Six motor leads, each 3.4 mm thick and with sleeved plugs of 5.5 mm that are fed through one by one, pass from a drone's wing down into a carbon boom, and need a lining that keeps them off cut carbon and out of the wind. The boom is 20 mm outside and 14 mm inside at this point, and has a slot 41 mm long and 9 mm wide with 4.4 mm corners in its top; above it, the wing's lower skin, 0.9 mm thick, has an opening of 43 x 11 mm, and the skin's inner face slopes from 18.8 mm above the boom's axis at the front of the slot to 16.7 mm at the rear. The piece carries no load but vibration, and 200 are needed a year.

The duct has a saddle-shaped foot and thin walls and carries no load, so sintered PA12 suits it. It is smooth enough for cable sleeves and does not conduct.

Width is the tight dimension. The slot is 9 mm wide; less 0.1 mm of glue and 0.9 mm of wall on each side, 7 mm remain, so a 5.5 mm plug passes with 1.5 mm to spare. Lengthwise there are 39 mm inside, ample for six leads side by side.

The duct's wall runs right through the boom's wall and ends 0.3 mm inside its bore, so no lead can touch a carbon edge. A collar, 1.5 mm wider than the slot all round, rests on the boom and stops the duct from dropping in.

The top is level, 18.2 mm above the boom's axis. That brings it into the skin's opening at the front and 1.5 mm past the skin at the rear, which closes the gap to the wind.

The part in CadQuery (millimetres):

```python
"""Lead duct. Keeps the motor leads off the cut carbon and out of the wind between boom and wing. x as in the aircraft; y and z from the boom's axis."""

import cadquery as cq

BOND = 0.2  # glue line, and the play of printed seats
BOOM_TUBE = (20, 17)
BOOM_HOLE = (117.5, 41, 9, 4.4)  # x, length, width, corner radius of the slot for the motor leads, whose duct passes a sleeved bullet plug of 5.5
DOUBLER = (16.9, 14, 35, 195)  # a second tube, bonded in under the slot and both clamps: outside, bore, from, to
DUCT_WALL, DUCT_TOP = 0.9, 18.2  # the duct that lines it, and its top over the boom's axis


def duct_outline(grow=0.0):
    """The opening in a lift boom, seen from above; y from the boom's axis."""
    x, length, width, radius = BOOM_HOLE
    outline = cq.Sketch().rect(length + 2 * grow, width + 2 * grow).vertices().fillet(radius + grow)
    return cq.Workplane("XY", origin=(x, 0, 0)).placeSketch(outline)


def along_boom(d):
    return cq.Workplane("YZ", origin=(BOOM_HOLE[0], 0, 0)).circle(d / 2).extrude(BOOM_HOLE[1], both=True)


duct = (
    duct_outline(1.5).extrude(BOOM_TUBE[0] / 2 + 1.5)  # a collar that sits on the boom
    .cut(along_boom(BOOM_TUBE[0] + BOND))
    .union(duct_outline(-BOND / 2).extrude(DUCT_TOP))
    .cut(duct_outline(-BOND / 2 - DUCT_WALL).extrude(DUCT_TOP))
    .cut(along_boom(DOUBLER[1] - 0.6))
)

result = duct
```
